Design the upright shaft that carries a can opener's crank at its top and its toothed wheel near the bottom. Heights are from the top face of the wheel's washer.

- Washer, 2 mm thick with an 8.2 mm hole, and under it the wheel, 9 mm high, tapped M8 right-hand.
- Plain bushes: bore 12 mm from 0.4 to 10.4, and bore 6 mm over the 10 mm below the wheel. The hole there is 12 mm deep.
- A sliding bushing, bore 12.2, and washers, bore 12.5, higher up.
- Crank: slot 12.3 mm wide, on a 6 mm cross rivet at +68. It folds from level to upright over the shaft's end.

Loads: 5 N m from the crank, with 33 N of side push at +102; 600 N sideways on the wheel at -5; and 645 N of upward pull at the rivet. Runs dry and gets washed. 4,000 a year.

All diameters step down from the top, so the shaft is turned from 12 mm bar in stainless 304.

In the bushes it runs 0.08 mm smaller, at 11.92 and 5.92 mm. With a bearing on each side of the wheel, the 600 N splits almost evenly: about 290 N on the lower bush. The side push at the crank adds up to 150 N there, which makes 7 MPa on 6 × 10 mm.

The shoulder at zero clamps the washer and the wheel. The M8 thread tightens as the crank turns. Even if its 6.5 mm core took all the torque, 5 N m would give only 93 MPa.

A cone leads from the thread to the pilot, whose end is chamfered for entry. The top is a half ball, 6 mm in radius about the rivet's axis, so the crank can swing over it. The cross hole is 6.1 mm.

The part in CadQuery (millimetres):

```python
"""Arbor. Its origin is the shoulder; the round top lets the crank swing over it."""

import cadquery as cq

RIVET_PLAY = 0.1
WHEEL_Z, WHEEL_H = 15.5, 9
DISC_T = 2
SHOULDER_Z = WHEEL_Z + WHEEL_H + DISC_T
ARBOR_D, JOURNAL_L, PILOT_D, PILOT_L, RUN = 12, 12, 6, 10, 0.08
THREAD_D = 8
CRANK_Z = 94.5
CRANK_PIN = 6

r, journal, thread, pilot = ARBOR_D / 2, (ARBOR_D - RUN) / 2, THREAD_D / 2, (PILOT_D - RUN) / 2
top, step = CRANK_Z - SHOULDER_Z, WHEEL_Z - SHOULDER_Z

arbor = (
    cq.Workplane("XZ")
    .moveTo(0, step - PILOT_L)
    .lineTo(pilot - 0.5, step - PILOT_L)
    .lineTo(pilot, step - PILOT_L + 0.5)
    .lineTo(pilot, step)
    .lineTo(thread, step + thread - pilot)
    .lineTo(thread, 0)
    .lineTo(journal, 0)
    .lineTo(journal, JOURNAL_L)
    .lineTo(r, JOURNAL_L + 0.5)
    .lineTo(r, top)
    .tangentArcPoint((0, top + r), relative=False)
    .close()
    .revolve(360, (0, 0, 0), (0, 1, 0))
)
pin_hole = (
    cq.Workplane("XZ")
    .moveTo(0, top)
    .circle((CRANK_PIN + RIVET_PLAY) / 2)
    .extrude(ARBOR_D, both=True)
)

result = arbor.cut(pin_hole)
```
